A pallet shuttle runs along its lanes on eight small driven wheels. Design the metal centre of one; 2,400 are needed a year. Distances are along the axle from the outer face of its collar.

- Axle: 25 mm, with an 8 x 7 mm key sunk 4 mm; it ends 18 mm outboard. The collar is 32 mm in diameter.
- A 32 x 5 mm washer and an M8 screw in the axle's end clamp the hub against the collar.
- The bearing housing, 62 mm in diameter, ends 2 mm inboard. Screw heads on its flange stand 16.7 mm inboard.
- Nothing may pass 24 mm outboard.
- A polyurethane tyre, 104 mm outside and 38 mm wide, is bonded on.
- Load: 2.3 kN, doubled briefly at rail gaps. Drive torque: 13 N·m.

To keep the load close to the bearings, the wheel has to reach back over their housing. The hub therefore has a pocket 68 mm in diameter and 15 mm deep, 3 mm clear of the housing all round. The rim runs from 15 mm inboard to 23 mm outboard, so the tread's middle lies only 4 mm beyond the collar.

The web's bore is 18.5 mm long, half a millimetre more than the axle, so the washer clamps the hub and not the shaft. A 36 mm recess takes the washer, within a shallow 74 mm dish.

The rim is 88 mm in diameter. That leaves 8 mm for the tyre and at least 9 mm of steel over the pocket. Three grooves, 4 mm wide and 1 mm deep, stop the tyre from creeping sideways if the bond weakens.

C45 is turned from both sides, and the keyway is broached right through.

The part in OpenSCAD (millimetres):

```openscad
// Wheel hub. z = 0 is the rim's inboard end, 15 mm inboard of the collar's outer face; z points outboard. WHEEL_AT and WEB_AT count from the inner end of the bearing housing.

$fn = 180;
eps = 0.01;

EDGE = 0.5;  // lead-in chamfer
KEY_W = 8;
KEY_DEPTH = 3.3;
WHEEL_W = 38;
HUB_D = 88;
TYRE_GROOVE = [4, 1];  // width and depth of the three grooves that key a tyre to its hub
AXLE_D = 25;
CARTRIDGE_D = 62;
CARTRIDGE_L = 50;
COLLAR_D = 32;
COLLAR_T = 2;
WHEEL_AT = 37;
WEB_T = 18.5;
DISH_D = 74;
DISH_DEPTH = 2;
WEB_AT = CARTRIDGE_L + COLLAR_T;

web = WEB_AT - WHEEL_AT;

// The section of the turned hub, x = radius and y = height. Outer corners get a chamfer.
module half_section() {
    rim_r = HUB_D / 2;
    housing_r = (CARTRIDGE_D + 6) / 2;
    bore_r = AXLE_D / 2;
    collar_r = (COLLAR_D + 4) / 2;
    dish_r = DISH_D / 2;
    web_end = web + WEB_T;
    dish_z = WHEEL_W - DISH_DEPTH;

    polygon([
        // rim
        [rim_r - EDGE, 0],
        [rim_r, EDGE],
        [rim_r, WHEEL_W - EDGE],
        [rim_r - EDGE, WHEEL_W],
        // dish
        [dish_r + EDGE, WHEEL_W],
        [dish_r, WHEEL_W - EDGE],
        [dish_r, dish_z],
        // collar recess
        [collar_r + EDGE, dish_z],
        [collar_r, dish_z - EDGE],
        [collar_r, web_end],
        // axle bore
        [bore_r + EDGE, web_end],
        [bore_r, web_end - EDGE],
        [bore_r, web + EDGE],
        [bore_r + EDGE, web],
        // room for the bearing housing
        [housing_r, web],
        [housing_r, EDGE],
        [housing_r + EDGE, 0]
    ]);
}

module tyre_grooves() {
    for (k = [1, 2, 3])
        translate([HUB_D / 2 - TYRE_GROOVE[1], WHEEL_W * k / 4 - TYRE_GROOVE[0] / 2])
            square([TYRE_GROOVE[1] + eps, TYRE_GROOVE[0]]);
}

module hub_keyway() {
    translate([0, -KEY_W / 2, 0])
        cube([AXLE_D / 2 + KEY_DEPTH, KEY_W, WHEEL_W]);
}

difference() {
    rotate_extrude()
        difference() {
            half_section();
            tyre_grooves();
        }
    hub_keyway();
}
```
